Infrared sensors look down through the sloping nose of a floor robot to detect stairs. Each needs a window. Datum: centre of the opening; x outward, y along the rim, z up.

- Opening in the cover: 10.2 mm in x, 26.2 mm in y at its inner end, and 0.1 mm wider at the underside. Its inner seat is at z 4.7, in a recess 12.8 × 28.8 mm.
- The cover's underside lies at z −0.4 in the middle and rises outward at 22 degrees, and at 40 degrees beyond x 3.5.
- The sensor's face, 6.6 × 22.6 mm, comes down to z 4.5; lamp and eye, 4 mm across at y ±5, reach z 3.6.
- Infrared must pass; dust and water must not.
- It may slide over a door sill with 20 N on it.
- Three per robot, 60,000 a year.

Clear polycarbonate passes infrared and doesn't crack when it knocks on sills. They scratch it, but only at its outer edge, outside the sensor's view. Injection moulding gives the cup shape in one shot.

The cup is 10 × 26 mm, which leaves 0.1 to 0.2 mm on each side in the opening. Its flat floor slopes at 22 degrees and lies 0.4 mm behind the cover's face in the middle. Where the nose steepens, its outer edge stands up to 0.5 mm proud, and sills will rub there. A flange, 12.4 × 28.4 × 1.2 mm, lies on the inner seat and gives a continuous face to bond, which keeps water out.

The inside is 7.2 × 23.2 mm, enough for the sensor's face. A wall about 1 mm thick crosses it between lamp and eye and ends 0.15 mm below the sensor. This wall is as clear as the rest, and bare it would let the lamp shine through it into the eye, which might then report a floor where there is a stair. So a strip of self-adhesive foam 1 mm thick covers the whole of one side of the wall. It is coloured with carbon black, since some black dyes pass infrared. To follow the floor it is cut 7.1 mm wide, 4.7 mm high at x −3.5 and 1.8 mm at x 3.5. It stands 0.3 mm above the wall's top, so that the sensor squeezes it by 0.15 mm and no light passes over the wall. Of the 2.4 mm of room beside the wall it leaves 1.4 mm. The wall also halves the floor's span: 20 N spread over one half of the 1.3 mm floor gives about 4 MPa.

The model, in CadQuery:

```python
"""Cliff window. A clear cup whose floor follows the nose's ramp, with a wall between the lamp and the eye; +x points outward."""

import cadquery as cq

DRAFT = 0.6
RAMP_RISE = 0.41
CLIFF_L = 26
CLIFF_W = 10
CLIFF_H = 5.9


def cliff_plan(z, more=0):
    plan = cq.Sketch().rect(CLIFF_W + 2 * more, CLIFF_L + 2 * more).vertices().fillet(2 + more)
    return cq.Workplane("XY", origin=(0, 0, z)).placeSketch(plan)


def slope(lift):
    return (
        cq.Workplane("XZ")  # sketches in (x, z), heights along -y
        .polyline([(-10, lift - 10 * RAMP_RISE), (10, lift + 10 * RAMP_RISE), (10, 20), (-10, 20)])
        .close()
        .extrude(20, both=True)
    )


cup = cliff_plan(CLIFF_H - 1.2).extrude(-(CLIFF_H - 1.2 + 4), taper=DRAFT).intersect(slope(0))
cup = cup.union(cliff_plan(CLIFF_H - 1.2, 1.2).extrude(1.2))

# the wall is clear too: a strip of carbon-black foam, glued on one side of it, keeps the lamp's light from the eye
wall = cq.Workplane("XY", origin=(0, 0, -4)).rect(10, 1.2).extrude(CLIFF_H - 1.55 + 4, taper=DRAFT)
cavity = cliff_plan(CLIFF_H, -1.4).extrude(-(CLIFF_H + 4), taper=DRAFT).intersect(slope(1.4)).cut(wall)

result = cup.cut(cavity)
```
